A touch panel on our robot is held by a 3 mm steel bracket across its back, and a plastic housing wraps round behind. This piece ties the housing to the bracket, so that a hand pulling the housing with 60 N doesn't load the glass. Datum: the bracket's rear face, z away from the panel, y up the panel, x = 0 in the middle. The panel's M4 threads, 8 mm deep, lie behind the bracket at x = ±37.5, y = 0, and their screws can hold this piece too. The housing's inner face crosses the z axis at 19.9 mm and comes closer toward the top, at 13.8° to the bracket. Its wall is 2.55 mm, and its own M4 screws enter square to it at x = ±20. Indoors; the robot sprays disinfectant, and some of its mist can drift in through the housing's vents. 120 a year.

Two faces at 13.8° to each other call for a wedge. I saw it from 6061 flat bar, 100 × 20 mm, with one bevelled cut, and trim it to 96 mm. It is 19.9 mm thick in the middle, about 22 at the lower edge and 17 at the upper. The mist may pit the bare aluminium a little, which a block this thick can spare.

The heads of the panel's screws must lie below the bevel, because the housing rests on it, and their tips may reach no more than 8 mm into the panel. I counterbore the block to 8.2 mm and leave a floor of 4 mm. An M4 × 12 then passes 4 mm of block and 3 mm of bracket and has 5 mm in the panel.

The housing's two M4 threads are tapped square to the bevel, so the screw heads lie flat on the plastic. An M4 × 10 has over 7 mm of thread in the aluminium, ample for 60 N. At ±20 mm they stay well clear of the counterbores.

The part in CadQuery (millimetres):

```python
"""Stem block."""

import math
import cadquery as cq

CLEAR = {3: 3.4, 4: 4.5, 5: 5.5, 6: 6.6}


def pair(x, y):
    return [(x, y), (-x, y)]


POST = (30, 46)
POST_Y = -128
POST_TOP = 797
HOUSING_FACE = 201
HOUSING_T = 2.55
HOUSING_NOSE = (-184, 810)
HOUSING_BACK = 9.5
SCREEN_TILT = 23.3
GLASS = (258, 182, 3)
SCREEN_BODY = (236, 156, 20)
VESA = 75
STEM_BLOCK, STEM_BLOCK_TAPS, WEDGE_FLOOR, WEDGE_BORE = (96, 20), pair(20, 0), 4, 8.2  # this wedge: its foot, its threads, and the floor and counterbore for the panel's screws
STEM_T = 3


def step(point, length, degrees):
    """A point further on, at an angle from straight up toward the back."""
    return point[0] + length * math.sin(math.radians(degrees)), point[1] + length * math.cos(math.radians(degrees))


def slanted(point, degrees, back=False):
    """A plane through (0, y, z) that leans back by an angle, with y up along it; it faces the front or the back."""
    sign = -1 if back else 1
    a = math.radians(degrees)
    return cq.Plane(origin=(0, *point), xDir=(sign, 0, 0), normal=(0, -sign * math.cos(a), sign * math.sin(a)))


SCREEN = slanted(step((HOUSING_NOSE[0], HOUSING_NOSE[1] - POST_TOP), HOUSING_FACE / 2, SCREEN_TILT), SCREEN_TILT)
HOUSING_REAR = slanted((POST_Y + POST[1] / 2, 0), HOUSING_BACK, back=True)
SCREEN_DEPTH = GLASS[2] + SCREEN_BODY[2]
HOUSING_INSIDE = HOUSING_REAR.toWorldCoords((0, 0, -HOUSING_T - 0.05))
STEM_BLOCK_FOOT = SCREEN.toWorldCoords((0, VESA / 2, -SCREEN_DEPTH - STEM_T))
# thickness in the middle, from the foot to the housing, square to the screen
STEM_BLOCK_THICK = abs((HOUSING_INSIDE - STEM_BLOCK_FOOT).dot(HOUSING_REAR.zDir) / SCREEN.zDir.dot(HOUSING_REAR.zDir))


def bevel(thick, slope):
    """The face of a wedge that the housing lies on."""
    a = math.radians(slope)
    return cq.Plane(origin=(0, 0, thick), xDir=(1, 0, 0), normal=(0, -math.sin(a), math.cos(a)))


def wedge(section, thick, slope, screws, taps):
    """A block that sunk screws clamp on the frame, tapped square to its bevel for the housing."""
    width, depth = section
    rise = depth / 2 * math.tan(math.radians(slope))
    return (
        cq.Workplane("YZ")
        .polyline([(-depth / 2, 0), (depth / 2, 0), (depth / 2, thick + rise), (-depth / 2, thick - rise)])
        .close()
        .extrude(width / 2, both=True)
        .copyWorkplane(cq.Workplane("XY", origin=(0, 0, 2 * thick)))
        .pushPoints(screws)
        .cboreHole(CLEAR[4], WEDGE_BORE, 2 * thick - WEDGE_FLOOR)
        .copyWorkplane(cq.Workplane(bevel(thick, slope)))
        .pushPoints(taps)
        .hole(4)
    )


result = wedge(STEM_BLOCK, STEM_BLOCK_THICK, HOUSING_BACK - SCREEN_TILT, pair(VESA / 2, 0), STEM_BLOCK_TAPS)
```
